Three equal mitre gears link a rover's front and rear suspension shafts. This stand holds the shafts' inner ends and the idler gear. Datum: the shafts' common axis, midway between them.
- Each shaft has a Ø12 journal from 6 to 14 mm off the middle, then steps to Ø20. Bushes are 12 × 14 × 8 mm.
- The idler turns on an upright pin with a Ø15 × 12 mm pilot and an M6 screw. The gear's front is 22 mm above the datum, with 0.1 mm of play and a 0.5 mm shim below it.
- The floor is 137 mm below, with M6 screws from underneath at ±48 mm across.
- Two Ø5 dowels stand 6 mm out of the floor, at (55, 8) and (−55, −8) mm across and along. Their distance varies by ±0.04 mm.
- Worst load: 6.3 kN sideways on the pin, 25.4 mm up, and 2.9 kN the other way on each bush.
- One a year.

The gears mesh properly only if all three are located by one piece, so both bush seats and the pin's seat are bored in this block of 6061-T6.

It is 26 mm thick, which keeps 1 mm from each shaft's step. The top face lies at 22 − 0.1 − 0.5 = 21.4 mm. The Ø15 seat goes 12 mm down and leaves 5.5 mm of wall. The M6 thread runs on between the two bushes, which are 10 mm apart.

Below, two legs spread to a foot 120 mm wide, with a triangular opening between them. The loads amount to a 160 N m twist, which bends these legs; near the foot they are only about 6 mm thick, so this needs a load test.

One dowel enters a round hole. The other enters a slot that points at the first and leaves 0.5 mm each way, so the scatter does no harm while the angle stays fixed.

Outline and openings are milled from the faces.

The model, in CadQuery:

```python
"""Differential stand. x across the body, y up from the shafts' axis, z along them."""

import cadquery as cq

LEAD_IN = 0.5
PITCH = {2: 0.4, 3: 0.5, 4: 0.7, 5: 0.8, 6: 1, 8: 1.25}
BUSH = (12, 14, 8)  # ISO 3547 bore, outside, length
DOWEL_D, DOWEL_L = 5, 12  # ISO 8734
SLOT_RUN, SLOT_PLAY = 1, 0.04  # of two locating dowels, one enters a round hole, the other a slot: between its ends' centres, and on its width
BODY_Z = 455
PLATE = 8
BAR_Z = 600
GEAR_FRONT = 22
SHIM_T = 0.5
STAND_T, STAND_HALF, STAND_SCREW_Y, STAND_DOWEL, STAND_TOP = 26, 60, 48, (8, 55), GEAR_FRONT - 0.1 - SHIM_T
STAND_DOWEL_DEPTH = DOWEL_L / 2 + 3
PIN_PILOT = 15
PIN_SEAT = 12
SIGNS = (-1, 1)


def dowel_slot(d, at, mate, inward):
    """On a face, for the second dowel of a pair. It points at the first, so it keeps the piece from turning and leaves their distance free."""
    plane = cq.Plane(origin=at, xDir=cq.Vector(mate) - cq.Vector(at), normal=inward)
    return cq.Workplane(plane).slot2D(SLOT_RUN + d + SLOT_PLAY, d + SLOT_PLAY)


def seat(work, d, depth):
    """A bore with a lead-in."""
    return work.cskHole(d, d + 2 * LEAD_IN, 90, depth)


def tapped(work, m, depth):
    """A blind thread, drilled three pitches deeper."""
    return work.cboreHole(round(m - PITCH[m], 1), m, depth, depth + 3 * PITCH[m])


STAND_DOWELS = [(s * STAND_DOWEL[0], s * STAND_DOWEL[1]) for s in SIGNS]
STAND_SLOT_AT, STAND_HOLE_AT = [(y, BODY_Z + PLATE - BAR_Z, x) for x, y in STAND_DOWELS]  # under the stand's feet

base, top = BODY_Z + PLATE - BAR_Z, STAND_TOP
stand = (
    cq.Workplane("XY")
    .polyline([(-STAND_HALF, base), (STAND_HALF, base), (STAND_HALF, base + 20), (17, -14), (13, top), (-13, top), (-17, -14), (-STAND_HALF, base + 20)])
    .close()
    .extrude(STAND_T / 2, both=True)
    .edges(cq.selectors.BoxSelector((-18, -15, -1), (18, -13, 1)))
    .fillet(10)
)
opening = (
    cq.Workplane("XY")
    .polyline([(-54, base + 20), (54, base + 20), (0, -2)])
    .close()
    .extrude(STAND_T, both=True)
    .edges("|Z and <Y")
    .fillet(8)
    .edges("|Z and >Y")
    .fillet(12)
)
arch = cq.Workplane("XY").center(0, base + 1.5).rect(76, 23).extrude(STAND_T, both=True).edges("|Z").fillet(6)
stand = stand.cut(opening).cut(arch)

for side in ("<Z", ">Z"):
    stand = seat(stand.faces(side).workplane(origin=(0, 0, 0)), *BUSH[1:])

stand = seat(stand.faces(">Y").workplane(origin=(0, 0, 0)), PIN_PILOT, PIN_SEAT)
stand = tapped(stand.faces(">Y").workplane(origin=(0, 0, 0)), 6, PIN_SEAT + 14)

under = cq.Workplane("XZ", origin=(0, base, 0))
stand = tapped(stand.copyWorkplane(under).pushPoints([(i * STAND_SCREW_Y, 0) for i in SIGNS]), 6, 14)
stand = seat(stand.copyWorkplane(under).pushPoints([(STAND_HOLE_AT[0], STAND_HOLE_AT[2])]), DOWEL_D, STAND_DOWEL_DEPTH)
stand = stand.cut(dowel_slot(DOWEL_D, STAND_SLOT_AT, STAND_HOLE_AT, (0, 1, 0)).extrude(STAND_DOWEL_DEPTH))
stand = stand.cut(dowel_slot(DOWEL_D + 2 * LEAD_IN, STAND_SLOT_AT, STAND_HOLE_AT, (0, 1, 0)).extrude(LEAD_IN, taper=45))

result = stand
```
